An aileron for the left wing of a foam glider flown at up to 20 m/s.

Measure along the hinge axis from the control horn, outboard positive. The opening runs from −122, where the flap ends, to 153.5. Hinges sit at −82, 17 and 115; their leaves are 11 wide, 10.5 long and 0.9 thick, and their knuckles 2.4 in diameter. The axis lies 3.8 above the wing's flat underside, and 0.2 behind the upright face in which the wing ends there. Wing depth at the hinge is about 12 inboard and 10 outboard, and the trailing edge is 49 to 42 behind it.

The horn's 14 × 16 foot lies on the underside, centred 12 aft of the axis. Its back plate, the same size, has two 4.2 mm bosses that hold the plates 4.5 apart, at (4.3, 8) and (−4.3, 16). Working throw is 20° each way, but full servo travel gives 25°. A stalled servo pushes 16.7 N at a pin 12.5 below the underside. We build 20,000 a year.

Low mass and a flush fit with the wing lead to bead foam with the wing's own section. It is 272 mm long, which leaves 2 mm to the flap and 1.5 mm at the outer end.

The front edge is bevelled 31° above and below the axis. The servo can drive the surface to 25°, so it never closes the bevel and stalls there. The nose stands 0.2 mm behind the axis, which keeps the hinge gap small.

Foam alone would crush under a 16.7 N push, so the horn clamps through it. A recess in the top leaves 4.9 mm of foam under the back plate. The bosses stop the plates at 4.5 mm, so the foam is squeezed 0.4 mm and held tight without being crushed further. The boss holes are 4.3 mm.

Three slits, 1.0 mm high, take the hinge leaves and their glue. The trailing edge is 3.2 mm, just above what fills in our moulds.

The part in CadQuery (millimetres):

```python
"""Left aileron, drawn in place on the aircraft: x from the centre line toward the left wing tip, y aft from the nose, z up from the wing's underside.

The hinge axis runs 1 degree aft toward the tip, and passes the horn at (382.9, 398.2, 3.8).
"""

import math
import cadquery as cq

DRAFT = 1  # degrees, on pockets and mouldings
SQUEEZE = 0.4  # by which screwed fittings draw into the foam before they meet
WING = [  # x, leading edge, trailing edge, thickness, rise of the underside
    (0, 243, 445, 24, 0), (100, 243, 445, 24, 0), (200, 245, 445, 23.5, 0), (300, 249, 445, 23, 0), (400, 256, 444, 21.5, 0), (500, 268, 443, 19, 0),
    (550, 280, 443, 17.5, 0), (600, 303, 444, 15, 3), (640, 333, 449, 12, 10), (670, 368, 459, 9, 19), (690, 410, 474, 6, 27), (700, 456, 482, 4.5, 32)]
AEROFOIL = [(0.9, 0.28), (0.75, 0.53), (0.6, 0.77), (0.45, 0.94), (0.3, 1), (0.17, 0.92), (0.08, 0.73), (0.03, 0.53), (0.007, 0.37),
            (0, 0.25), (0.007, 0.15), (0.03, 0.06), (0.07, 0.012), (0.11, 0)]  # shares of chord and thickness
EDGE = 3.2  # trailing edges as thin as foam fills
HINGE_Y, HINGE_Z, HINGE_SWEEP = 391.5, 3.8, 1
AILERON = (263, 535)
AILERON_HINGES = (301, 400, 498)  # the middle one takes the push of the horn
AILERON_HORN = 383
AILERON_THROW = (-20, 20)
OVERTRAVEL = 11  # degrees by which each bevel stands open beyond the throw, so that no servo stalls on it
HORN_BASE = (14, 16)
HORN_AFT = 12
HORN_SCREWS = [(4.3, -4), (-4.3, 4)]
HORN_GRIP = 4.5
LEAF_W, LEAF_L, LEAF_T, KNUCKLE, HINGE_GAP = 11, 10.5, 0.9, 2.4, 0.2


def sin(degrees):
    return math.sin(math.radians(degrees))


def cos(degrees):
    return math.cos(math.radians(degrees))


def tan(degrees):
    return math.tan(math.radians(degrees))


def row_at(rows, t):
    """The row at t, on smooth curves through the rows that never overshoot them."""
    knots = [r[0] for r in rows]
    rates = [[(v - u) / (b[0] - a[0]) for u, v in zip(a[1:], b[1:])] for a, b in zip(rows, rows[1:])]
    slopes = [rates[0], *([2 * p * q / (p + q) if p * q > 0 else 0 for p, q in zip(a, b)] for a, b in zip(rates, rates[1:])), rates[-1]]
    k = min(max(sum(t > v for v in knots) - 1, 0), len(rows) - 2)
    h = knots[k + 1] - knots[k]
    f = (t - knots[k]) / h
    return (t, *((1 + 2 * f) * (1 - f) ** 2 * a + f * (1 - f) ** 2 * h * p + f * f * (3 - 2 * f) * b + f * f * (f - 1) * h * q
                 for a, b, p, q in zip(rows[k][1:], rows[k + 1][1:], slopes[k], slopes[k + 1])))


def steps(first, last, count, crowd=1.0):
    """Stations from first to last, crowded toward the first by a power."""
    return [first + (last - first) * (k / (count - 1)) ** crowd for k in range(count)]


def aerofoil(x, lead, trail, thick, z):
    """A flat-bottomed section with a blunt trailing edge."""
    points = [(x, trail, z + EDGE), *((x, lead + (trail - lead) * c, z + max(thick * t, EDGE * (1.1 if c > 0.5 else 0))) for c, t in AEROFOIL)]
    points = [cq.Vector(*p) for p in points]
    corner = cq.Vector(x, trail, z)
    return cq.Wire.assembleEdges([
        cq.Edge.makeSpline(points, parameters=[float(k) for k in range(len(points))]),
        cq.Edge.makeLine(points[-1], corner),
        cq.Edge.makeLine(corner, points[0])])


def span_stations(rows, count):
    return steps(rows[-1][0], rows[0][0], count, 1.9)[::-1]


def wing_skin():
    return cq.Solid.makeLoft([aerofoil(*row_at(WING, x)) for x in span_stations(WING, 30)])


# x along the hinge, y aft, from the hinge axis at the horn
frame = cq.Plane(
    origin=(AILERON_HORN * cos(HINGE_SWEEP), HINGE_Y + AILERON_HORN * sin(HINGE_SWEEP), HINGE_Z),
    xDir=(cos(HINGE_SWEEP), sin(HINGE_SWEEP), 0),
    normal=(0, 0, 1))
hinges = [x - AILERON_HORN for x in AILERON_HINGES]


def hinge_slits():
    """For each hinge the slit of one leaf, aft of the axis."""
    return (
        cq.Workplane(frame)
        .pushPoints([(x, -1) for x in hinges])
        .box(LEAF_W + 0.4, LEAF_L + 0.3 + 1, LEAF_T + 0.1, centered=(True, False, True))
    )


def knuckle_notches():
    r = KNUCKLE / 2 + 0.2
    return cq.Workplane(frame).pushPoints([(x, 0) for x in hinges]).box(LEAF_W + 0.4, 2 * r, 40)


skin = wing_skin()
ends = [x - AILERON_HORN for x in AILERON]

up, down = (abs(angle) + OVERTRAVEL for angle in AILERON_THROW)
land, far, seat = 0.4, 16, HINGE_Z
section = cq.Plane(origin=frame.toWorldCoords((ends[0], 0, 0)), xDir=frame.yDir, normal=frame.xDir)
surface = (
    cq.Workplane(section)
    .polyline([(HINGE_GAP, land), (HINGE_GAP + far * tan(up), land + far), (90, land + far), (90, -land - far),
               (HINGE_GAP + far * tan(down), -land - far), (HINGE_GAP, -land)])
    .close()
    .extrude(ends[1] - ends[0])
    .intersect(cq.Workplane(obj=skin))
    .cut(hinge_slits())
    .cut(knuckle_notches())
)

# open toward the hinge
pocket_w, pocket_l = HORN_BASE[0] + 0.6, HORN_BASE[1] + HORN_AFT
pocket = (
    cq.Workplane(frame)
    .workplane(offset=HORN_GRIP - seat + SQUEEZE)
    .center(0, HORN_AFT + HORN_BASE[1] / 2 + 0.3 - pocket_l / 2)
    .placeSketch(cq.Sketch().rect(pocket_w, pocket_l).vertices().fillet(2.3))
    .extrude(12, taper=-DRAFT)
)
screws = (
    cq.Workplane(frame)
    .pushPoints([(x, HORN_AFT + y) for x, y in HORN_SCREWS])
    .circle(2.15)
    .extrude(15, both=True)
)

result = surface.cut(pocket).cut(screws)
```
